We need the two long side members of a floor-standing mast's base, two a year. Measure from the member's front end.

- It joins two steel cross tubes, 50 mm high, whose facing sides are 1,285 mm apart. They stand on feet 25 mm beyond each end.
- A third foot screws into an upright steel bush, 24.8 mm across and 50 long, which your part holds at 520 mm.
- The mast's cross beam, 100 wide and 50 high, meets the inner side, centred at 1,040 mm.

With a 1,000 N user hanging 890 mm in front of the mast's middle, the beam brings 1,500 N down and a forward-tipping couple of 520 N m into each member. A fall may briefly raise the user's share fourfold. A treadmill's frame crosses over the member, 31 mm above the level of the cross tubes' tops. Indoor use, dry floor.

The member joins 50 mm high neighbours, so 50 × 50 mm square tube lets every weld run flush. It is sawn to 1,285 mm from S355 stock, which at a 3 mm wall welds without preheating.

Between the feet at 520 and 1,310 mm, the load at 1,040 bends it most just ahead of the beam. The forward foot carries 1,500 × 270/790 + 520/0.79 = 1,170 N there, so the moment is 1,170 N × 0.52 m = 610 N m. With a 3 mm wall the section modulus is 7,900 mm³, which gives 77 MPa against 355. That leaves a factor of 4.6. In a fourfold fall the couple grows to about 1,855 N m and the rear foot lifts, so the member takes all of it: 235 MPa. That is right at the yield of S235 tube, which would leave nothing in hand under a falling person; S355 leaves a factor of 1.5. A drop test must show whether it holds.

Two holes are drilled. One, of 25 mm, goes through both walls at 520 mm. The foot's bush passes right through and is welded in, so the foot's thread doesn't hang on a 3 mm wall. With the bush and both ends welded all round, that alone would leave the tube sealed, and its heated air could blow through the last weld. So the other hole, of 4.5 mm, vents it through the underside, 100 mm from the front end.

CAD program (FreeCAD, mm):

```python
"""Base rail, of S355 tube, drawn standing on its front end at z = 0; +y is its upper side in use."""

import FreeCAD as App
import Part
from FreeCAD import Vector

Y = Vector(0, 1, 0)
BASE_TUBE = 50
BASE_WALL = 3
BASE_FRONT, BASE_MIDDLE, BASE_REAR = -25, 520, 1310
BUSH_D = 25


def bar(w, h, r, length):
    """A length of rectangular bar along z, its long edges rounded by r."""
    box = Part.makeBox(w, h, length, Vector(-w / 2, -h / 2, 0))
    if r <= 0:
        return box
    long_edges = [e for e in box.Edges if abs(e.CenterOfMass.z - length / 2) < 1e-6]
    return box.makeFillet(r, long_edges)


def box_tube(w, h, wall, r, length):
    """A length of rectangular tube along z; without a wall, of bar."""
    outside = bar(w, h, r, length)
    if not wall:
        return outside
    return outside.cut(bar(w - 2 * wall, h - 2 * wall, r - wall, length))


def holes(shape, mouths, way, d, depth):
    return shape.cut([Part.makeCylinder(d / 2, depth, mouth, way) for mouth in mouths])


tube = box_tube(BASE_TUBE, BASE_TUBE, BASE_WALL, 5, BASE_REAR - BASE_FRONT - BASE_TUBE)
tube = holes(tube, [Vector(0, BASE_TUBE / 2, BASE_MIDDLE - BASE_FRONT - BASE_TUBE / 2)], -Y, BUSH_D, BASE_TUBE)
tube = holes(tube, [Vector(0, -BASE_TUBE / 2, 100)], Y, 4.5, BASE_WALL)  # vent

result = tube
Part.show(result)
```
